Cables rise through the middle of a robot's turning base. The hollow reducer around them is full of grease. This part keeps the two apart; it stands still while the turret turns round it by ±155°.

Heights are from the reducer's mounting face, positive toward its fixed output. The fixed carrier has a 70 mm bore that ends at +70 mm in a recess of 75 mm diameter, 3 mm deep; nothing may stand out of it. From −10 to −60 mm a gear with a 69.5 mm bore turns at up to 675 rpm. A lip seal for a 68 mm shaft sits in the turret from −61 to −69 mm. The part goes in from the output side, before the seal.

The harness and its plug housings need at least 55 mm of clear bore, without sharp edges. 1,000 a year.

The seal asks for a 68 mm running surface, and the carrier for a fixed, grease-tight seat. One steel tube gives both. It is 141 mm long, from −71 to +70 mm, so it runs 2 mm past the seal.

Most of it is 68 mm outside, which leaves 0.75 mm all round inside the spinning gear. Only near the output end does it grow to 70.08 mm, for 16 mm of length. So it slides through the carrier freely and is pressed only at the last, and the seal's surface isn't scratched on the way. The press fit stops both rotation and grease. A 74 mm collar, 3 mm thick, sets the depth and fills the recess flush.

The bore is 60 mm, with 1 mm chamfers at both ends for the cables. A chamfer outside leads the tube into the lip: it starts at 64 mm and runs 5 mm along the tube. A chamfer only 0.6 mm deep would leave the tube's end at 66.8 mm, and the free lip of a 68 mm seal is about as narrow, so the end could catch the lip and fold it over. Between the two chamfers the end keeps a flat face 1 mm wide. The outer one ends at −66 mm and the lip touches near −63 mm, so it still runs on the full 68 mm.

I turn it from drawn C45 tube. The collar sets the size of the blank, so about half of it still becomes chips, against four fifths from solid bar. The seal's surface is then plunge-ground to Ra 0.2–0.8 µm, because the spiral that turning leaves would carry grease past the lip.

The part in FreeCAD (millimetres):

```python
"""J1 cable tube."""

import FreeCAD as App
import Part
from FreeCAD import Vector

# The RV100C, a two-stage cycloidal reducer. Lengths run from the case's mounting face toward the output.
output_end = 70
bore = 70

# The spur gears ahead of a hollow reducer. Depths run back from the reducer's mounting face.
tube = 68
tube_bore = 60
tube_end = 71

TUBE_PRESS = 0.08  # of the cable tube in the carrier
TUBE_LEAD = (2, 5)  # depth and length of the chamfer that leads the cable tube into its lip seal


def turned(profile):
    """Revolves a closed profile of (radius, height) about the z axis."""
    points = [Vector(r, 0, z) for r, z in profile]
    section = Part.Face(Part.makePolygon(points + points[:1]))
    return section.revolve(Vector(0, 0, 0), Vector(0, 0, 1), 360)


def cable_tube_profile():
    """The outside from the seal's end: the lead into the lip, the seal's land, the press fit in the carrier, the collar."""
    land, fit, end = tube / 2, (bore + TUBE_PRESS) / 2, output_end
    deep, long = TUBE_LEAD
    return [(land - deep, -tube_end), (land, long - tube_end), (land, end - 22), (fit, end - 19), (fit, end - 3), (bore / 2 + 2, end - 3), (bore / 2 + 2, end)]


profile, r = cable_tube_profile(), tube_bore / 2
start, end = profile[0][1], profile[-1][1]

result = turned([*profile, (r + 1, end), (r, end - 1), (r, start + 1), (r + 1, start)])
Part.show(result)
```
